- Grips a toothed belt so that a robot's slide or arm moves with it.
- Belt: HTD 5M, 20 mm wide, 3.6 mm thick, with a 1.5 mm back. The pull reaches 1,200 N.
- Datum: middle of the belt's inner face, from which the teeth stand out.
- A flat aluminium piece lies against the belt's back and is drawn against this part.
- On the tooth side a fixed beam passes 8.3 mm from the datum.
- A neighbouring belt's clamp allows 13 mm to one side of the belt's middle; the other side has 20 mm.
- Belts must be changeable without special tools.
- 6,000 a year, indoors.

Friction alone would creep under 1,200 N, so the clamp holds the belt by its teeth. Seven grooves at 5 mm pitch share the pull, about 170 N each, and need a length of 36 mm.

I mill it from 6061. The belt lies in a bed 20.6 mm wide and 1.4 mm deep. Its back is 1.5 mm thick, so the opposite piece squeezes it by 0.1 mm before metal meets metal, and the screws cannot crush it.

One side has little room, so only a narrow lip stands there, 12 mm from the belt's middle. The grooves run out through it. The other side widens to a heel at 19 mm, with two M4 threads 15 mm apart.

Below the belt's inner face the body is 6 mm thick. That leaves 2.3 mm to the beam and 3.8 mm of metal under the grooves.

The model, in build123d:

```python
"""Belt clamp. Holds seven teeth of a crosswise or doubling belt between a lip and a heel, and squeezes its back; origin on the middle of the belt's inner face."""

import math
from collections import namedtuple
from build123d import *

def grid(us, vs):
    return [(u, v) for u in us for v in vs]


def row(first, pitch, count):
    return [first + k * pitch for k in range(count)]


def about(middle, span):
    return middle - span / 2, middle + span / 2


PITCH = {3: 0.5, 4: 0.7, 5: 0.8, 6: 1, 8: 1.25, 10: 1.5}  # ISO 261, coarse
Belt = namedtuple("Belt", "pitch teeth pulley_d groove depth back width")
LIFT_BELT = Belt(5, 32, 49.8, 3.1, 2.2, 1.5, 25)  # HTD 5M in polyurethane, 3.6 thick; its high-flex steel cords bend backward round 30 mm
CROSS_BELT = LIFT_BELT._replace(teeth=30, pulley_d=46.6, width=20)  # also the doubling belts
BELT_SQUEEZE = 0.1  # of a belt's back, in its anchors and clamps
CLAMP_L, CLAMP_EDGES, CLAMP_T, CLAMP_BED, CLAMP_SCREWS = 36, (-12, 19), 6, 20.6, grid((-7.5, 7.5), (14,))
CUT = Mode.SUBTRACT
ALONG = {"x": Vector(1, 0, 0), "y": Vector(0, 1, 0), "z": Vector(0, 0, 1)}


def across(axis, level):
    return {"x": Plane.YZ.offset(level), "y": Plane.XZ.offset(-level), "z": Plane.XY.offset(level)}[axis]


def outline(plane, corners):
    """A sketch through corners (u, v), or (u, v, radius) where they are rounded."""
    with BuildSketch(plane) as sketch:
        Polygon(*[c[:2] for c in corners], align=None)
        for u, v, *radius in corners:
            if radius and radius[0]:
                fillet(sketch.vertices().sort_by_distance((u, v, 0))[0], radius[0])
    return sketch.sketch


def frame(us, vs, radius=0):
    return [(us[0], vs[0], radius), (us[1], vs[0], radius), (us[1], vs[1], radius), (us[0], vs[1], radius)]


def prism(axis, corners, start, end, mode=Mode.ADD):
    extrude(outline(across(axis, min(start, end)), corners), abs(end - start), dir=ALONG[axis], mode=mode)


def block(xs, ys, zs, mode=Mode.ADD):
    prism("z", frame(xs, ys), *zs, mode)


def rounds(axis, spots, d, start, end, mode=Mode.ADD):
    with BuildSketch(across(axis, min(start, end))) as sketch:
        with Locations(*spots):
            Circle(d / 2)
    extrude(sketch.sketch, abs(end - start), dir=ALONG[axis], mode=mode)


def slots(axis, spots, length, width, angle, start, end):
    with BuildSketch(across(axis, min(start, end))) as sketch:
        with Locations(*spots):
            SlotOverall(length, width, rotation=angle)
    extrude(sketch.sketch, abs(end - start), dir=ALONG[axis], mode=CUT)


def drill(axis, spots, d, start, end):
    rounds(axis, spots, d, start, end, CUT)


def tap(axis, spots, size, start, end, blind=False):
    """Tapped holes; a blind one is drilled three pitches deeper."""
    drill(axis, spots, size, start, end)
    if blind:
        drill(axis, spots, round(size - PITCH[size] + 0.01, 1), end, end + math.copysign(3 * PITCH[size], end - start))


CLAMP_RISE = CROSS_BELT.back - BELT_SQUEEZE

with BuildPart() as part:
    belt = CROSS_BELT
    block(about(0, CLAMP_L), CLAMP_EDGES, (-CLAMP_T, CLAMP_RISE))
    block(about(0, CLAMP_L), about(0, CLAMP_BED), (0, CLAMP_RISE), CUT)
    slots("z", grid(row(-15, belt.pitch, 7), (-2,)), CLAMP_BED + belt.groove + 4, belt.groove, 90, -belt.depth, CLAMP_RISE)
    tap("z", CLAMP_SCREWS, 4, -CLAMP_T, CLAMP_RISE)

result = part.part
```
